A load-carrying robot has a shallow box chassis, and this part closes it from below. Positions are in mm from the lift screw's axis, x toward the rear.

- Upright webs 4 thick stand on it: two lengthwise at y = ±95, three crosswise at x = -176, 151 and 233. The rear wall's inner face is at x = 349.5.
- The deck's middle lies 92 above the part's middle. The box bends by up to 0.7 kN m.
- A belt drive inside must be reached from below. It fills x = -157 to 40, y = ±40. A removable cover closes that opening, with M5 screws at x = -150 and 38, y = ±68.
- A front axle bracket and its pin come out downward ahead of x = -182.
- Two motors, x = 18 to 78, come out downward from |y| = 116 outward.
- Dry halls, dusty floors.
- 200 a year.

The part has to act as the box's lower flange and still let the belt, motors and axle out. It is a flat 2 mm S235 sheet, laser-cut, welded to the webs and rear wall and coated with them.

It runs from x = -180, at least 2 mm behind the axle's pin, to the rear wall, and 130 mm to each side, which covers both long webs. The belt opening is 230 × 116 mm and leaves at least 15 mm round the drive. Two side notches, 80 mm long and reaching in to y = ±108, give the motors 10 mm at each side and 8 mm at the end.

The weakest section is at x = 38, where the opening, notches and two nut holes coincide. It keeps 87 mm of width, or 174 mm². The bending gives 0.7 kN m/92 mm = 7.6 kN, so 44 MPa.

The four 6.4 mm holes take self-clinching M5 nuts, because 2 mm is too thin for a useful M5 thread.

CAD program (build123d, mm):

```python
"""Chassis floor."""

from build123d import *

SIDES = (-1, 1)  # left, right
PLATE_W = 720
SHELL_REAR = 360
RIM_INSET = 6.5  # the chassis rim lies so far inside the shell
AXLE_X = 48
CLINCH_HOLE = {4: 5.4, 5: 6.4}
FLOOR_T = 2
RIM_T = 4
DECK_T = 8
RIM_REAR = SHELL_REAR - RIM_INSET
FLOOR_FRONT, FLOOR_Y = -180, 130  # the floor leaves the front axle and the drive units free to come out downward
MOTOR_NOTCH = (40, 108)
BELT_WINDOW = (-172, 58, -58, 58)
BELT_COVER_SCREWS = [(x, s * 68) for x in (-150, 38) for s in SIDES]


def patch(x0, x1, y0, y1, radius=0):
    """A rectangle between its four edges."""
    with BuildSketch(mode=Mode.PRIVATE) as shape:
        with Locations(((x0 + x1) / 2, (y0 + y1) / 2)):
            RectangleRounded(abs(x1 - x0), abs(y1 - y0), radius) if radius else Rectangle(abs(x1 - x0), abs(y1 - y0))
    return shape.sketch


def discs(d, places):
    with BuildSketch(mode=Mode.PRIVATE) as shape:
        with Locations(*places):
            Circle(d / 2)
    return shape.sketch


half, inner = MOTOR_NOTCH
with BuildPart() as floor:
    with BuildSketch():
        add(patch(FLOOR_FRONT, RIM_REAR - RIM_T, -FLOOR_Y, FLOOR_Y))
        for s in SIDES:
            add(patch(AXLE_X - half, AXLE_X + half, s * inner, s * PLATE_W, DECK_T), mode=Mode.SUBTRACT)
        add(patch(*BELT_WINDOW, 10), mode=Mode.SUBTRACT)
        add(discs(CLINCH_HOLE[5], BELT_COVER_SCREWS), mode=Mode.SUBTRACT)
    extrude(amount=FLOOR_T)

result = floor.part
```
